At the tip of every drone arm, one fitting joins the tube, the speed controller's case with the motor on it, and a lamp. Datum: where the rotor's axis crosses the tube's, x outward, z up, in mm.

- Tube: carbon, 40 across and 1.5 thick, arriving from −x and ending at x 12. It is ground to 39.95, to slide into a 40 bore, and comes with a 3.3 hole in each side at x −22.
- Case: flat floor at z 23, held by M4 screws at x −42 and 33, y ±17. Its cable window, 16 × 29 (x by y), is centred at x 20, and a 26 × 13 plug passes down through it into the tube.
- Lamp: its flange closes the outer end at x 40; its spigot is 39.8 across and 12 long, held by an M3 screw from each side at x 33.

The rotor lifts with up to 260 N at x 0 and reacts with 11 N m about its axis. It must stand upright on the tube and stay so. We make 600 a year.

The rotor must neither turn on the tube nor come off it, so I want a long grip plus a positive lock. I mill the mount from 6061: a 46 mm barrel from x −50 to 40, with a flat top at z 23 for the case.

The tube sits 62 mm deep in a 40 mm bore and stops at x 12, where the bore narrows to 36 mm. The barrel is slit underneath and closed by two M4 screws through a keel. Cross cuts 1.5 mm wide at x −33 and 12 free the jaws from the rest of the barrel. A 3.2 mm rivet in each side at x −22 fixes the angle; a second pair of holes lies at x 1.

The window continues the case's own, so the plug can turn down into the tube. The outer end is bored to 40 mm, 13 mm deep, for the lamp's spigot.

The model, in CadQuery:

```python
"""Pod mount."""

import cadquery as cq

TUBE_D = 40
LEAD_IN = 0.5  # chamfer at the mouths of bores
SLIT = 1  # saw cut of every pinch clamp
SAW_D = 40  # the saw that SLIT_Z is reckoned for; this part's slit is cut with MOUNT_SAW_D
PITCH = {3: 0.5, 4: 0.7, 5: 0.8, 6: 1}  # ISO 261 coarse threads
CLEARANCE = {3: 3.4, 4: 4.5, 5: 5.5, 6: 6.6}  # ISO 273 medium holes
BLEND_R = 4.5
SIDE_R = 3.2  # inside corners of side profiles
MOUNT_D, MOUNT_X, MOUNT_TUBE_END, MOUNT_NECK_W, MOUNT_BLEND_R = 46, (-50, 40), 12, 42, 5.5
MOUNT_CABLE_D, MOUNT_FOOT_W, MOUNT_FOOT_X, MOUNT_FOOT_Z, MOUNT_EAR_Z = 36, 24, (-40, 15), -37, -33.5
MOUNT_TOE_X, MOUNT_RELIEF_X, MOUNT_RELIEF_Z, MOUNT_PINCH_X, MOUNT_PINCH_Z = (24, 29), (-33, MOUNT_TUBE_END), 2, (-22, 1), -28.5
MOUNT_SCREW_X, MOUNT_SCREW_Y, MOUNT_RELIEF_W, MOUNT_KEEL_W = (-42, 33), 17, 1.5, 16
POD_RIVET_HOLE = 3.3
POD_RIVET_X = (-22, 1)
CABLE_WINDOW_X, CABLE_WINDOW = 20, (16, 29)  # passes the pod plug through the case's floor and the mount's top
CASE_Z = 23
LENS_SPIGOT_L = 12
LENS_SCREW_X = 33
SIDES = (1, -1)

SLIT_Z = -TUBE_D / 2 + 2 - SAW_D / 2  # the centre of a saw of SAW_D, when it just breaks into the tube's bore; MOUNT_SLIT lowers it for the larger saw
MOUNT_SCREWS = [(x, side * MOUNT_SCREW_Y) for x in MOUNT_SCREW_X for side in SIDES]
MOUNT_RECESS_Z = (MOUNT_EAR_Z - 0.5, -MOUNT_D / 2 - 0.5)  # between the foot and the barrel the keel is narrower
MOUNT_SAW_D = 63  # its arbor passes under the foot
MOUNT_SLIT = [(x, SLIT_Z + (SAW_D - MOUNT_SAW_D) / 2) for x in (MOUNT_X[0] - MOUNT_SAW_D / 2 - 5, MOUNT_TUBE_END - 10)]


def mount_side():
    land = -MOUNT_D / 2 + 0.3
    inside = [(MOUNT_FOOT_X[1] + 2.5, MOUNT_EAR_Z), (MOUNT_TOE_X[0] - 2.5, MOUNT_EAR_Z), (MOUNT_TOE_X[1] + 1, land)]
    foot, toe = ([(x, MOUNT_FOOT_Z) for x in ends] for ends in (MOUNT_FOOT_X, MOUNT_TOE_X))
    return (
        cq.Workplane("XZ", origin=(0, MOUNT_D, 0))
        .polyline([(MOUNT_X[0], CASE_Z), (MOUNT_X[0], land - 4), *foot, *inside[:2], *toe, inside[2], (MOUNT_X[1], land), (MOUNT_X[1], CASE_Z)])
        .close()
        .extrude(2 * MOUNT_D)
        .edges(cq.selectors.BoxSelector((inside[0][0] - 0.5, -1, MOUNT_EAR_Z - 0.5), (inside[2][0] + 0.5, 1, land + 0.5)))
        .fillet(SIDE_R)
    )


# a barrel with a neck above and a keel below, blended into it
neck = cq.Workplane("XY").box(120, MOUNT_NECK_W, CASE_Z + 5, centered=(True, True, False))
keel = cq.Workplane("XY", origin=(0, 0, MOUNT_FOOT_Z - 5)).box(120, MOUNT_FOOT_W, 5 - MOUNT_FOOT_Z, centered=(True, True, False))
mount = (
    cq.Workplane("YZ", origin=(-60, 0, 0))
    .circle(MOUNT_D / 2)
    .extrude(120)
    .union(neck)
    .union(keel)
    .edges(cq.selectors.BoxSelector((-1, -MOUNT_D / 2 + 1, -MOUNT_D / 2), (1, MOUNT_D / 2 - 1, MOUNT_D / 2)))
    .fillet(MOUNT_BLEND_R)
    .intersect(mount_side())
)

recesses = (
    cq.Workplane("XY", origin=(0, 0, MOUNT_RECESS_Z[0]))
    .pushPoints([(0, side * (MOUNT_KEEL_W + MOUNT_D) / 2) for side in SIDES])
    .rect(120, MOUNT_D)
    .extrude(MOUNT_RECESS_Z[1] - MOUNT_RECESS_Z[0])
)
mount = mount.cut(recesses)

# the tube's bore, the cable's passage and the lens spigot's bore, with their lead-ins
spigot_end = MOUNT_X[1] - LENS_SPIGOT_L - 1
bores = (
    cq.Workplane("XZ")
    .polyline([
        (MOUNT_X[0], 0),
        (MOUNT_X[0], TUBE_D / 2 + LEAD_IN),
        (MOUNT_X[0] + LEAD_IN, TUBE_D / 2),
        (MOUNT_TUBE_END, TUBE_D / 2),
        (MOUNT_TUBE_END, MOUNT_CABLE_D / 2),
        (spigot_end, MOUNT_CABLE_D / 2),
        (spigot_end, TUBE_D / 2),
        (MOUNT_X[1] - LEAD_IN, TUBE_D / 2),
        (MOUNT_X[1], TUBE_D / 2 + LEAD_IN),
        (MOUNT_X[1], 0),
    ])
    .close()
    .revolve(360, (0, 0, 0), (1, 0, 0))
)
mount = mount.cut(bores)

window = (
    cq.Workplane("XY", origin=(CABLE_WINDOW_X, 0, 0))
    .rect(*CABLE_WINDOW)
    .extrude(CASE_Z)
    .edges("|Z")
    .fillet(BLEND_R)
)
mount = mount.cut(window)

# what the slitting saw sweeps between two places of its centre
(slit_x0, slit_z), (slit_x1, _) = MOUNT_SLIT
saw_track = (
    cq.Workplane("XZ", origin=(0, SLIT / 2, 0))
    .center((slit_x0 + slit_x1) / 2, slit_z)
    .slot2D(slit_x1 - slit_x0 + MOUNT_SAW_D, MOUNT_SAW_D)
    .extrude(SLIT)
)
mount = mount.cut(saw_track)

reliefs = (  # cross cuts, which free the jaws
    cq.Workplane("XY", origin=(0, 0, MOUNT_RELIEF_Z))
    .pushPoints([(x, 0) for x in MOUNT_RELIEF_X])
    .rect(MOUNT_RELIEF_W, 2 * MOUNT_D)
    .extrude(-MOUNT_D)
)
mount = mount.cut(reliefs)

# blind tapped holes for the case's screws
mount = (
    mount.copyWorkplane(cq.Workplane("XY", origin=(0, 0, CASE_Z)))
    .pushPoints(MOUNT_SCREWS)
    .hole(4, 7.6)
    .pushPoints(MOUNT_SCREWS)
    .hole(4 - PITCH[4], 7.6 + 2 * PITCH[4])
)

# pinch screws: clear through the near ear, tapped in the far one
pinches = [(MOUNT_PINCH_Z, x) for x in MOUNT_PINCH_X]
mount = (
    mount.copyWorkplane(cq.Workplane("ZX", origin=(0, MOUNT_KEEL_W / 2, 0)))
    .pushPoints(pinches)
    .hole(CLEARANCE[4], (MOUNT_KEEL_W - SLIT) / 2 + 0.1)
    .pushPoints(pinches)
    .hole(4, MOUNT_KEEL_W)
)

# rivets and lens screws, through both walls of the barrel
mount = (
    mount.copyWorkplane(cq.Workplane("ZX", origin=(0, MOUNT_D, 0)))
    .pushPoints([(0, x) for x in POD_RIVET_X])
    .hole(POD_RIVET_HOLE, 2 * MOUNT_D)
    .pushPoints([(0, LENS_SCREW_X)])
    .hole(3, 2 * MOUNT_D)
)

result = mount
```
